In the front body of a rover, this part holds the inner end of a tube that carries a wheel drive. Take the wheel axis and the tube's end face as datum. The tube has a 46.95 mm spigot, 2 mm long, and six M3 threads on a 55 mm circle, 4.5 mm deep, the first one level with the axis. Above and below lie two decks whose seats are 58 mm apart; an M4 screw comes through each deck 38 mm ahead of the axis and another 38 mm behind it, all 5 mm inboard of the end face. The wheel's feet run 134 mm outboard, 200 mm from the axis. They can bring 140 N in any direction across the axis with 70 N along it, and 28 N m about it. Ten a year.

The tube is held only here, so the wheel's loads arrive as 140 x 0.134 + 70 x 0.2 = 33 N m. Standing the full 58 mm between the decks turns that into a pair of forces of 33/0.058 = 570 N along them, which is the way decks are strong.

A plate milled from 6061 does this at ten a year. Only the two ends need thickness: posts 10 x 10 mm leave 3 mm of metal on each side of the M4 threads. Between them the plate is cut down to a 3.5 mm web. An M3 x 8 screw through that web then fills the tube's 4.5 mm of thread.

A 47 mm bore centres the spigot. The drive's torque loads each of the six screws with 28/(6 x 0.0275) = 170 N across, which their clamping takes by friction.

CAD program (build123d, mm):

```python
"""Drive mount."""

import math
from build123d import *

PITCH = {2.5: 0.45, 3: 0.5, 4: 0.7, 5: 0.8, 6: 1, 8: 1.25, 12: 1.5}
CLEAR = {2.5: 2.9, 3: 3.4, 4: 4.5, 5: 5.5, 6: 6.6, 8: 9}
CORE = {2.5: 2.05, 3: 2.5, 4: 3.3, 5: 4.2, 6: 5, 8: 6.8, 12: 10.5}


def polar(radius, angle, centre=(0, 0)):
    return (centre[0] + radius * math.cos(math.radians(angle)), centre[1] + radius * math.sin(math.radians(angle)))


def circle_of(diameter, count, start=0):
    return [polar(diameter / 2, start + k * 360 / count) for k in range(count)]


CAN_PILOT = 47
CAN_HOLES = circle_of(55, 6)
DECK_Z = 30
BLOCK_H = 2 * (DECK_Z - 1)
MOUNT_T, MOUNT_WEB, MOUNT_L, MOUNT_POSTS = 10, 3.5, 86, 38


def level(z, up=1):
    """A plane at height z that looks up or down."""
    return Plane((0, 0, z), (up, 0, 0), (0, 0, up))


def holes(face, points, diameter, depth):
    """Holes into the piece being built, from a plane on its surface."""
    with Locations(*[face.location * Pos(*p) for p in points]):
        Cylinder(diameter / 2, depth, align=HANGING, mode=Mode.SUBTRACT)


def blind_threads(face, points, size, depth):
    holes(face, points, size, depth)
    holes(face, points, CORE[size], depth + 2 * PITCH[size])


STANDING, HANGING = (Align.CENTER, Align.CENTER, Align.MIN), (Align.CENTER, Align.CENTER, Align.MAX)
MIDDLE = [(0, 0)]


def deck_threads(posts, thickness):
    """M4 threads in both edges of a plate that stands between the decks."""
    for side in (-1, 1):
        blind_threads(Plane((0, side * BLOCK_H / 2, thickness / 2), (1, 0, 0), (0, side, 0)), [(x, 0) for x in posts], 4, 9.5)


with BuildPart() as mount:
    Box(MOUNT_L, BLOCK_H, MOUNT_T, align=STANDING)
    with Locations((0, 0, MOUNT_WEB)):
        Box(4 * MOUNT_POSTS - MOUNT_L, BLOCK_H, MOUNT_T, align=STANDING, mode=Mode.SUBTRACT)
    holes(level(MOUNT_T), MIDDLE, CAN_PILOT, MOUNT_T)
    holes(level(MOUNT_T), CAN_HOLES, CLEAR[3], MOUNT_T)
    deck_threads((-MOUNT_POSTS, MOUNT_POSTS), MOUNT_T)

result = mount.part
```
